- Carries an upright cable duct on top of a welded arm, and lets the cables down into the arm.
- Datum: the arm's middle plane and the inner face of its end plate.
- Below: two side plates, 9.5 mm thick, outer faces 125 mm apart, top edges level.
- Above: a box tube 80 × 30 mm with 4 mm walls, long side across the arm, centred 49 mm from the end plate and 22 mm to one side.
- A fixed dust strip passes up through the arm, 79 mm from the end plate. The arm slides along it.
- Seven cables and hoses come down the tube.
- The cable chain may pull 50 N sideways, 360 mm above.
- Wet and gritty. Make 120 a year.

The strip limits the length. The plate reaches 72 mm from the end plate and stays 7 mm clear of the strip as the arm travels. Across the arm it is 140 mm wide, so it stands out 7.5 mm beyond each side plate and gives a ledge for a fillet weld.

The opening is 72 × 22 mm with 2 mm corners, the same as the inside of the tube, so there is no step where the two meet. Just below there is one: the opening ends 58 mm from the arm's middle plane, and the side plate's inner face is at 53 mm, so its top edge stands 5 mm into the cables' way and would chafe them if left sharp. The side plate's designer is asked to round that edge to 2 mm along the opening, between 38 and 60 mm from the end plate, before the top plate is welded on. A narrower opening would only move the sharp edge up into the top plate.

The side pull bends the plate with 50 × 0.36 = 18 N m. Beside the opening 50 mm of width is left, and at 6.35 mm thick that has a section modulus of 336 mm³. The stress is 54 MPa, even if the side plate under the tube's edge is ignored. S235 takes that well.

A flat laser-cut plate is enough, and it is coated together with the welded arm.

The model, in build123d:

```python
"""Arm top. The arm's middle plane is y = 0; the end plate's inner face lies at x = 574.12, the side plates' top edges at z = 96."""

from build123d import *

PLATE_6 = 6.35
PLATE_16 = 15.88
DUCT_X, DUCT_W, DUCT_T, DUCT_WALL, DUCT_CORNER = 525, 80, 30, 4, 6
DUCT_POST_Y = -22
ARM_END_X = 590
ARM_TOP = 96
ARM_TOP_X, ARM_TOP_W = 502, 140


def pair(pitch, middle=0):
    return (middle - pitch / 2, middle + pitch / 2)


def block(x, y, z, mode=Mode.ADD):
    with Locations((sum(x) / 2, sum(y) / 2, sum(z) / 2)):
        Box(abs(x[1] - x[0]), abs(y[1] - y[0]), abs(z[1] - z[0]), mode=mode)


with BuildPart() as top:
    block((ARM_TOP_X, ARM_END_X - PLATE_16), pair(ARM_TOP_W), (ARM_TOP, ARM_TOP + PLATE_6))
    with BuildSketch(Plane.XY.offset(ARM_TOP)):
        with Locations((DUCT_X, DUCT_POST_Y)):
            RectangleRounded(DUCT_T - 2 * DUCT_WALL, DUCT_W - 2 * DUCT_WALL, DUCT_CORNER - DUCT_WALL)
    extrude(amount=PLATE_6, mode=Mode.SUBTRACT)

result = top.part
```
